Boards leave a loader over two small guide blocks, and the blocks need a crossbar they can slide along when the board width changes. The bar sits outside a 1.5 mm steel wall, with its top level with the wall's upper edge. The wall has clearance holes for M6 15 mm below that edge, 170 mm either side of the middle. Each block is held by one M6 screw from above. The front one stays 185 mm before the middle, and the rear one goes as far as 173 behind it. A jammed board can push with up to 50 N. We build 200 machines a year.

Blocks that can be set anywhere along the bar call for a slot, not a row of holes. A 30 x 30 slotted profile in 6063 has one on every side: the top slot takes the blocks' nuts and the side slot the nuts for the wall. The slot's centre is 15 mm below the top, exactly where the wall's holes are, so the bar needs no machining beyond two saw cuts.

I cut it to 420 mm, 210 either side of the middle. That leaves 25 mm beyond the front block's screw and 37 beyond the rear one's furthest place.

The 50 N is small for this section. The bar also stiffens the free upper edge of the thin wall. Its nuts slide in from the open ends. Painted profile is enough indoors.

The part in FreeCAD (millimetres):

```python
"""Outlet rail. z runs along it from its front end, so that the brief's middle lies at z = 210; its four sides are alike."""

import FreeCAD as App
import Part
from FreeCAD import Vector

Z = Vector(0, 0, 1)
CORE = {3: 2.5, 4: 3.3, 5: 4.2, 6: 5, 8: 6.8, 10: 8.5, 16: 14}
CELL, SLOT_MOUTH, SLOT_ROOM, SLOT_LIP, SLOT_DEPTH = 30, 8.2, 16.5, 2, 9
OUTLET_L = 420


def slotted(length):
    """Slotted profile of one cell, extruded along z."""
    face, mouth, room = CELL / 2, SLOT_MOUTH / 2, SLOT_ROOM / 2
    slot = [(mouth, face), (mouth, face - SLOT_LIP), (room, face - SLOT_LIP), (room, face - 4.5), (3.75, face - SLOT_DEPTH)]
    slot = [(-u, v) for u, v in slot] + slot[::-1]

    body = Part.makeBox(CELL, CELL, length, Vector(-face, -face, 0))
    body = body.makeFillet(2, [e for e in body.Edges if abs(e.CenterOfMass.z - length / 2) < 0.001])

    outline = Part.makePolygon([Vector(u, v, 0) for u, v in slot + slot[:1]])
    groove = Part.Face(outline).extrude(Z * length)
    cuts = [groove.rotated(Vector(0, 0, 0), Z, a) for a in (0, 90, 180, 270)]
    cuts.append(Part.makeCylinder(CORE[6] / 2, length))
    corner = (CELL - 7) / 2
    for x in (-corner, corner):
        for y in (-corner, corner):
            cuts.append(Part.makeBox(3.4, 3.4, length, Vector(x - 1.7, y - 1.7, 0)))
    return body.cut(cuts)


result = slotted(OUTLET_L)
Part.show(result)
```
